Rain sensing on a robotic mower: a drop that bridges two of these parts sends it home. They stand side by side in the open, 9 mm between axes, and 40,000 are needed a year.

Each sits in a plastic post. A web 2 mm thick joins the two posts, flush with their tops, so a drop can lie between the heads. Take the post's top face as zero. The post is 6.4 mm across there, and its bore widens from 3.2 mm at the top to 3.8 mm at the housing's inner face, 30 mm below. Against that inner face lie a ring terminal for M3, 0.6 mm thick, and an M3 lock nut 4 mm high.

A moving frame comes within 3.5 mm of the axis above the post. The post's bore is filled with sealant. The only load is the nut's tightening. Expect rain, fertiliser and a small sensing voltage for years.

This is a long screw whose head is the sensor. I make it from stainless steel 304, since plating would be eaten away by wet fertiliser and the sensing current. Heading and thread rolling suit the shape and the 40,000 a year, and waste no metal.

The head is 5.6 mm across. That stays clear of the frame at 3.5 mm from the axis, and leaves 9 − 5.6 = 3.4 mm between neighbours for a drop to bridge. It is 2.4 mm high with a 0.8 mm rounded rim.

The shank is M3 and 35 mm long: 30 mm of post, 0.6 mm of terminal and 4 mm of nut leave 0.4 mm showing. A 2 mm hexagon socket, 1.4 mm deep, holds the head while the nut is tightened.

CAD program (build123d, mm):

```python
"""Rain electrode."""

import math
from build123d import *

ELECTRODE = (5.6, 2.4, 0.8, 35)
ELECTRODE_SOCKET = (2, 1.4)


def outline(corners, inset=0.0, z=0.0):
    """A closed wire through corners (x, y, radius), anticlockwise, moved inward by inset."""
    spots = [Vector(c[0], c[1], z) for c in corners]
    bends, edges = [], []
    for k, corner in enumerate(corners):
        come, go = (spots[k] - spots[k - 1]).normalized(), (spots[(k + 1) % len(spots)] - spots[k]).normalized()
        turn = math.atan2(come.cross(go).Z, come.dot(go))
        inward = Vector(0, 0, 1).cross(come + go).normalized()
        tip = spots[k] + inward * (inset / math.cos(turn / 2))
        r = max(corner[2] - inset * math.copysign(1, turn), 0.3) if len(corner) > 2 and corner[2] else 0
        leg = r * abs(math.tan(turn / 2))
        bends.append((tip - come * leg, tip + inward * math.copysign(r / math.cos(turn / 2) - r, turn), tip + go * leg, r))
    for k, (start, middle, end, r) in enumerate(bends):
        assert (start - bends[k - 1][2]).dot(spots[k] - spots[k - 1]) > 0, f"no room for the radius at {corners[k]}"
        edges.append(Edge.make_line(bends[k - 1][2], start))
        if r:
            edges.append(Edge.make_three_point_arc(start, middle, end))
    return Wire(edges)


def turned(*profile, at=(0, 0)):
    """A profile (r, z, fillet) turned about an upright axis."""
    return Solid.revolve(Plane.XZ * Face(outline(profile)), 360, Axis.Z).translate((at[0], at[1], 0))


def rolled_shank(d, pitch, long):
    """(r, z) of a metric thread from its tip to the head; the last pitch stays at the blank's size."""
    blank = (d - 0.65 * pitch) / 2
    return [(0, -long), (blank - 0.4 * pitch, -long), (d / 2, pitch - long), (d / 2, -pitch), (blank, -pitch), (blank, 0)]


(d, high, crown, long), (flats, deep) = ELECTRODE, ELECTRODE_SOCKET
with BuildPart() as part:
    add(turned(*rolled_shank(3, 0.5, long), (d / 2, 0), (d / 2, high, crown), (0, high)))
    with BuildSketch(Plane.XY.offset(high)):
        RegularPolygon(flats / 2, 6, major_radius=False)
    extrude(amount=-deep, mode=Mode.SUBTRACT)

result = part.part
```
